On our painting robot an energy chain brings hose and cables to a lifting platform. Its moving end needs a bracket to the platform's side plate. 200 a year.

X runs outward from the side plate's outer face, Y rearward from the chain end's mounting face, Z up from the platform's top. The chain end is 78 mm wide, centred on X 80, from Z 5 to 65. It has two M6 threads at X 48 and 112, Z 17, and bolts on from the rear. The side plate has M6 threads at Y 82 and 102, Z −35. Above them, from Z −15 to 0, the platform's edge overhangs the side plate by 3 mm.

A fixed guard stands between the two, at X 19 to 21, ending at Y 20. Hose and cable leave the chain downward and turn rearward round X 55 to 105, under Z −30. Stay above Z −55, inside X 134 and behind Y −70.

Allow 100 N downward at the chain if the hose snags.

The chain and the side plate face different ways with a guard between them, so one sheet is bent round the guard. A back plate carries the chain end. From its inner edge a slanting web passes behind the guard, and a last flange lies on the side plate with two screws.

Below the chain the back plate is cut away, 72 mm wide, so hose and cable pass rearward through it. A 50 mm flange along the outer edge stiffens what is left.

The web is narrowest, 34 mm high, beside the side plate. With 100 N at the chain, 117 mm along the web, it bends with 11.7 N m, or 11,700 / 771 = 15 MPa, and the twist adds about 13 MPa of shear. Past the last bend the chain pulls 78 mm outside the flange and twists it harder, with 7.8 N m, or about 3 × 7,800 / (34 × 4²) = 43 MPa. S235 at 4 mm, which yields in shear at about 135 MPa, bears that easily.

It is laser-cut, bent, drilled and powder coated. At 200 a year that needs no tool of its own.

The model, in CadQuery:

```python
"""Chain bracket, drawn where it sits on the lift, with the platform's top at z = 0: x = -82 - X, y = Y + 26 and z = Z, with X, Y and Z as in the brief."""

from math import atan2, hypot, pi, tan
import cadquery as cq

CLEAR = {3: 3.4, 4: 4.5, 5: 5.5, 6: 6.6, 8: 9, 10: 11, 12: 13.5}  # ISO 273 medium
GUSSET_X = 76
GUSSET_T = 12
GUSSET_LOW = -52
CHAIN_X = -162
CHAIN_FRONT = -128
CHAIN_R = 63
CHAIN_MOVING_Z = 65
CHAIN_SEAT = 28
CHAIN_BRACKET_T = 4  # the inside bend radius is as much

t = CHAIN_BRACKET_T
y, x, low = CHAIN_FRONT + 2 * CHAIN_R + CHAIN_SEAT + t, -GUSSET_X - GUSSET_T / 2 - t, GUSSET_LOW
left = CHAIN_X - 48
root, end = (CHAIN_X + 44, y), (x, 90)
dx, dy = end[0] - root[0], end[1] - root[1]
length, angle = hypot(dx, dy), atan2(dy, dx)

# The bent sheet from above, with sharp corners
skin = [(left, y - 50), (left, y), root, end, (x, end[1] + 50)]
inside = [
    (left + t, y - 50),
    (left + t, y - t),
    (root[0] + t * tan(angle / 2), y - t),
    (x + t, end[1] - t * tan((pi / 2 - angle) / 2)),
    (x + t, end[1] + 50),
]
bracket = (
    cq.Workplane("XY", origin=(0, 0, low))
    .polyline(skin + inside[::-1])
    .close()
    .extrude(CHAIN_MOVING_Z - low)
)

# Bends: t inside, 2 t outside
bends = [
    (skin[1], 2 * t), (inside[1], t),
    (skin[2], t), (inside[2], 2 * t),
    (skin[3], t), (inside[3], 2 * t),
]
for corner, radius in bends:
    middle = (*corner, (low + CHAIN_MOVING_Z) / 2)
    bracket = bracket.edges(cq.selectors.NearestToPointSelector(middle)).fillet(radius)

# Back: open below, right of its leg
notch = (
    cq.Workplane("XY", origin=(CHAIN_X - 28, y - t - 1, low - 1))
    .box(root[0] - CHAIN_X + 28, t + 2, -12 - low + 1, centered=False)
)
bracket = bracket.cut(notch)

# Web: sloping edges below and above, the latter down to the top of the screwed flange
web = cq.Plane(origin=(*root, 0), xDir=(dx, dy, 0), normal=(dy, -dx, 0))
below = (
    cq.Workplane(web)
    .polyline([(-10, low - 1), (0.6 * length, low - 1), (0.6 * length, low), (0.15 * length, -12), (-10, -12)])
    .close()
    .extrude(40, both=True)
)
above = (
    cq.Workplane(web)
    .polyline([
        (0.8 * length, -18),
        (2 * length, -18),
        (2 * length, CHAIN_MOVING_Z + 1),
        (0.15 * length, CHAIN_MOVING_Z + 1),
        (0.15 * length, CHAIN_MOVING_Z),
    ])
    .close()
    .extrude(40, both=True)
)
bracket = bracket.cut(below).cut(above)

# Screw holes: the chain's end on the back, the gusset on the flange
chain_end_holes = (
    cq.Workplane("XZ", origin=(CHAIN_X, y, CHAIN_MOVING_Z - 48))
    .pushPoints([(-32, 0), (32, 0)])
    .circle(CLEAR[6] / 2)
    .extrude(t + 1)
)
chain_bracket_holes = (
    cq.Workplane("YZ", origin=(x, 0, 0))
    .pushPoints([(108, -35), (128, -35)])
    .circle(CLEAR[6] / 2)
    .extrude(t + 1)
)
bracket = bracket.cut(chain_end_holes).cut(chain_bracket_holes)

result = bracket
```
